This part carries the crank pin of a slotting machine and lets its radius be set from 10 to 90 mm. All depths are from the crank disc's face. The disc has a radial T-slot, 30 mm wide to 15 mm deep and 50 mm wide from there to 40 mm. A plate closes it 115 mm from the crank's axis, and stops the part at the largest radius. An M16 x 2 setting screw runs along the slot, 27.5 mm deep. On the face stand the pin, a sleeve 38 mm long with a 20.1 mm bore, then a 4 mm washer and an M20 nut 18 mm high. A wall lies 83 mm off the face, and a ring spanner must pass it. The rod loads the pin with 3.2 kN, 23 mm off the face, at 120 turns a minute, with drip oil. Build 100 a year.

The screw only sets the radius, and the nut's grip has to hold it. Counting one face at a friction of 0.15, that takes 3.2 / 0.15 = 21 kN, or 87 N/mm² in an M20 thread of 245 mm². Stud and T-head are therefore one piece of 42CrMo4. The stud is turned on 65 mm round bar and the T milled round it, so the bar's curve trims the head's corners.

The neck, 29.95 mm wide, guides the block in the slot. The head is 49 mm wide and 24.8 mm thick, so it bears under the lips and clears the sides and floor. It is 50 mm long, which puts the stud at 90 mm when the end meets the plate. The neck stops 1 mm below the disc's face, otherwise the nut would pull the pin onto the block and not onto the disc. The stud stands out 61 mm: sleeve, washer, nut and 1 mm over.

The model, in build123d:

```python
"""Crank block."""

from build123d import *

X, Y, Z = Vector(1, 0, 0), Vector(0, 1, 0), Vector(0, 0, 1)


def about(middle, width):
    return (middle - width / 2, middle + width / 2)


STROKE = 180
PIN_PLAY = 0.05
CRANK_R = STROKE / 2
DISC_Y = (858, 908)
CRANK_THROAT = 30
CRANK_LIP = 15
CRANK_SLOT = 50
CRANK_SLOT_DEPTH = 40
CRANK_BLOCK_L = 50
SETTING_D = 16
STROKE_SCREW_DEPTH = (CRANK_LIP + CRANK_SLOT_DEPTH) / 2
ROD_Y = (820, 850)
STUD_D = 20
CRANK_WASHER_T = 4
CRANK_BLOCK_SUNK = 1
CRANK_BLOCK_BAR = 65
CUT, KEEP = Mode.SUBTRACT, Mode.INTERSECT
STANDING = (Align.CENTER, Align.CENTER, Align.MIN)
PLANES = {"x": (Plane.YZ, X), "y": (Plane.XZ, Y), "z": (Plane.XY, Z)}


def seat(point, way, across=None):
    """The place of a piece whose origin lies at point, with its z along way and its x along across."""
    return Location(Plane(origin=point, z_dir=way, x_dir=across or (Y if abs(way.X) > 0.5 else X)))


def outline(*points, r=0):
    with BuildSketch() as sketch:
        with BuildLine():
            Polyline(*points, close=True)
        make_face()
        if r:
            fillet(sketch.vertices(), r)
    return sketch.sketch


def oblong(u, v, r=0):
    (u0, u1), (v0, v1) = sorted(u), sorted(v)
    return outline((u0, v0), (u1, v0), (u1, v1), (u0, v1), r=r)


def discs(d, *centres):
    with BuildSketch() as sketch:
        with Locations(*(centres or [(0, 0)])):
            Circle(d / 2)
    return sketch.sketch


def pad(sketch, axis, span, mode=Mode.ADD):
    """Extrudes a sketch over a span of an axis. The sketch lies in (y, z), (x, z) or (x, y)."""
    plane, way = PLANES[axis]
    extrude(sketch.moved(Pos(way * min(span)) * plane.location), amount=max(span) - min(span), dir=way, mode=mode)


def block(x, y, z, mode=Mode.ADD):
    pad(oblong(x, y), "z", z, mode)


def drill(points, way, d, depth, start=0, mode=CUT):
    with Locations(*[seat(Vector(p) + way * start, way) for p in points]):
        Cylinder(d / 2, depth - start, align=STANDING, mode=mode)


NUT = {4: (7, 3.2), 5: (8, 4.7), 6: (10, 5.2), 8: (13, 6.8), 10: (16, 8.4), 12: (18, 10.8), 16: (24, 14.8), 20: (30, 18)}  # flats, high
CRANK_STUD_END = ROD_Y[0] - CRANK_WASHER_T - NUT[STUD_D][1] - 1 - DISC_Y[0]

along = about(CRANK_R, CRANK_BLOCK_L)
with BuildPart() as slide:
    block(along, about(0, CRANK_SLOT - 1), (CRANK_LIP, CRANK_SLOT_DEPTH - 0.2))
    block(along, about(0, CRANK_THROAT - PIN_PLAY), (CRANK_BLOCK_SUNK, CRANK_LIP))
    pad(discs(CRANK_BLOCK_BAR, (CRANK_R, 0)), "z", (0, CRANK_SLOT_DEPTH), KEEP)
    pad(discs(STUD_D, (CRANK_R, 0)), "z", (CRANK_STUD_END, CRANK_BLOCK_SUNK))
    drill([(along[0], 0, STROKE_SCREW_DEPTH)], X, SETTING_D, CRANK_BLOCK_L)

result = slide.part
```
